- Fixed pivot for the lid of a solar power bank; two per unit, 100,000 a year.
- Datum: the hinge axis, with zero at the base knuckle's inner face and positive into the lid.
- Lid knuckle begins at +0.3; bore 5.2 diameter, opening into a hollow at +6.9.
- Two O-rings, 4.5 bore x 1.5 cord, are already seated in a 7.2 diameter groove at +3.05 and +4.95. The pin must pass through them without damage.
- Socket in the base: from 5 to 13 mm below the axis, −5.2 to +0.2 along it, with crush ribs 5.45 apart, at full height from 6.2 mm below the axis.
- A cover over the axis leaves 5.8 mm of width.
- Two leads of 0.7 diameter pass along the axis.
- Load: 115 N mm of friction torque, either way, without play. Wet, 0 to 40 °C.

The lid turns on this pin, so the pin itself must not turn. I give it a flat leg, 5.6 mm wide, that reaches 12.8 mm below the axis into the socket. The crush ribs grip it by about 0.05 mm a side. The torque puts roughly 115 / 5.8 = 20 N on each end of the gripped length.

The journal is 5 mm in diameter and 8.2 mm long. Seated, the rings have a bore of 7.2 − 2 x 1.5 = 4.2 mm, so the nose tapers at 20° to 3.9 mm and slides in without cutting them.

A 2.2 mm bore takes both leads side by side. What remains is a thin tube, so I use PA6-GF30 for stiffness. It is moulded along its axis and parted at the shoulder, which leaves no seam under the rings. A pocket in the leg's outer face evens the wall.

The part in CadQuery (millimetres):

```python
"""Hinge pin. Hollow, along z, with zero at the base knuckle's inner face.

z runs against the brief's datum: the journal enters the lid toward -z. The leg points down, toward -y.
"""

import math
import cadquery as cq

WALL = 2
DRAFT = 1
PIN_D, PIN_BORE, PIN_SHANK, PIN_HEAD, PIN_HEAD_L, PIN_LEG = 5, 2.2, 8.2, 5.6, 5, 12.8
PIN_NOSE, PIN_NOSE_ANGLE, LEAD_IN = 1.5, 20, 0.8  # the nose's tip is smaller than the bore of the seated rings


def tan(angle):
    return math.tan(math.radians(angle))


head = (
    cq.Workplane("XY")
    .moveTo(-PIN_HEAD / 2, 0)
    .threePointArc((0, PIN_HEAD / 2), (PIN_HEAD / 2, 0))
    .lineTo(PIN_HEAD / 2, LEAD_IN - PIN_LEG)
    .lineTo(PIN_HEAD / 2 - LEAD_IN, -PIN_LEG)
    .lineTo(LEAD_IN - PIN_HEAD / 2, -PIN_LEG)
    .lineTo(-PIN_HEAD / 2, LEAD_IN - PIN_LEG)
    .close()
    .extrude(PIN_HEAD_L, taper=0.6)
)

shank = (
    cq.Workplane("XZ")
    .polyline([
        (0, 0),
        (PIN_D / 2, 0),
        (PIN_D / 2, PIN_NOSE - PIN_SHANK),
        (PIN_D / 2 - PIN_NOSE * tan(PIN_NOSE_ANGLE), -PIN_SHANK),
        (0, -PIN_SHANK),
    ])
    .close()
    .revolve(360, (0, 0), (0, 1))
)

bore = (
    cq.Workplane("XZ")
    .polyline([
        (0, PIN_HEAD_L),
        (PIN_BORE / 2 + PIN_HEAD_L * tan(DRAFT), PIN_HEAD_L),
        (PIN_BORE / 2, 0),
        (PIN_BORE / 2 + PIN_SHANK * tan(0.6), -PIN_SHANK),
        (0, -PIN_SHANK),
    ])
    .close()
    .revolve(360, (0, 0), (0, 1))
)

y0, y1 = 1.7 - PIN_LEG, -PIN_HEAD / 2
pocket = (
    cq.Workplane("XY", origin=(0, (y0 + y1) / 2, PIN_HEAD_L))
    .placeSketch(cq.Sketch().rect(PIN_BORE, y1 - y0).vertices().fillet(0.8))
    .extrude(WALL - PIN_HEAD_L, taper=DRAFT)
)

result = head.union(shank).cut(bore).cut(pocket)
```
